To seal cords of 19.5 to 24.5 mm in a connector made for thicker ones, an insert is needed for its soft rubber grommet. The grommet is 12 mm long with a 28 mm bore, which flares to 30 mm over the first millimetre at the cord's entry, and it is squeezed inward when the connector's nut is tightened. A steel washer with a 30.4 mm hole lies against the entry side. For thinner cords still, a second insert goes inside this one. Electricians must be able to pull it out by hand on site, and it must not slip through toward the wiring.

The insert has to pass the grommet's squeeze on to the cord, so it is made of the same kind of soft rubber: compression-moulded chloroprene, 40 Shore A.

It is 12 mm long, like the grommet, and 28.2 mm outside, a light press in the 28 mm bore that still pulls out by hand. At the entry its outside flares to 30.2 mm. That seats in the grommet's own flare and stops the bush sliding inward, yet still passes out through the washer's 30.4 mm hole.

The bore is 23 mm, which leaves a wall of 2.6 mm. Cords below 23 mm are reached by the squeeze, and thicker ones stretch the bore a little. Its mouth flares by 1 mm a side, which leads the cord in and seats the second insert in the same way.

The model, in build123d:

```python
"""Large grommet bush."""

from build123d import *

CUP_Z = -69
WASHER_Z = -81
WASHER_T = 1.5
GROMMET_SQUEEZE = 1.5
GROMMET_BORE = 28
LARGE_BUSH_BORE = 23
BUSH_FLARE, BUSH_TIGHT = 1, 0.1
GROMMET_L = CUP_Z - WASHER_Z - WASHER_T + GROMMET_SQUEEZE
SUB = Mode.SUBTRACT


def turned(*profile, angle=360):
    """A profile of (r, z) revolved about Z."""
    with BuildPart() as body:
        with BuildSketch(Plane.XZ):
            Polygon(*profile, align=None)
        revolve(axis=Axis.Z, revolution_arc=angle)
    return body.part


def cord_way(d):
    """A bore whose flared mouth leads the cord in, or seats the next bush."""
    return turned((0, 0), (d / 2 + BUSH_FLARE, 0), (d / 2, BUSH_FLARE), (d / 2, GROMMET_L), (0, GROMMET_L))


seat = GROMMET_BORE
bore = LARGE_BUSH_BORE

# two nest in the grommet, and are pulled out for thicker cords
with BuildPart() as bush:
    add(cord_way(seat + 2 * BUSH_TIGHT))
    add(cord_way(bore), mode=SUB)

result = bush.part
```
